Two level members join the tail legs of a food conveyor, one above the other, and a control box hangs between them. This is one of those members.

- Legs: 40 mm square tubes, their facing sides 452 mm apart. The member is welded between them and keeps them parallel.
- Control box: about 15 kg; assume one member may carry all of it. Its lugs lie flat on the member's outer side and take M6 screws 90 mm to each side of the middle, at mid-height.
- The box is removed for service, and only the outer side can be reached.
- No ledges where water stands.
- 80 a year.

The legs are 40 mm square, so a 40 x 2.5 mm square tube of 304 meets them flush on its outer and inner sides and welds all round, with no step to hold water. Two square saw cuts 452 mm apart make the part.

The box hardly loads it. 147 N, shared by two points 136 mm from the legs, bends the tube with 10 N m, about 2 MPa. Matching the legs sets the section.

Nobody can hold a nut inside a closed tube, and 2.5 mm of wall is little thread for an M6 that is undone for service. Two 9 mm holes in the outer wall, 90 mm each side of the middle, therefore take flush rivet nuts. The box's lugs then lie flat on the tube.

The model, in CadQuery:

```python
"""Box cross tube, drawn upright: z runs along it from its middle, and its outer side looks toward +x."""

import cadquery as cq

RIVET_NUT = (9, 14)
TUBE, TUBE_WALL, TUBE_R = 40, 2.5, 3  # square tube of all frames
WIDTH = 440
SIDE_Y = WIDTH / 2
LEG_PLATE_T = 6
LEG_Y = SIDE_Y + LEG_PLATE_T + TUBE / 2
BOX_LUG_Y = 90

z0 = TUBE / 2 - LEG_Y
z1 = LEG_Y - TUBE / 2


def tube_bar(side, r):
    return cq.Workplane("XY", origin=(0, 0, z0)).rect(side, side).extrude(z1 - z0).edges("|Z").fillet(r)


box_bolts = (
    cq.Workplane("YZ", origin=(TUBE / 2, 0, 0))
    .pushPoints([(0, s * BOX_LUG_Y) for s in (-1, 1)])
    .circle(RIVET_NUT[0] / 2)
    .extrude(-TUBE_WALL)
)

tube = tube_bar(TUBE, TUBE_R).cut(tube_bar(TUBE - 2 * TUBE_WALL, TUBE_R - TUBE_WALL)).cut(box_bolts)

result = tube
```
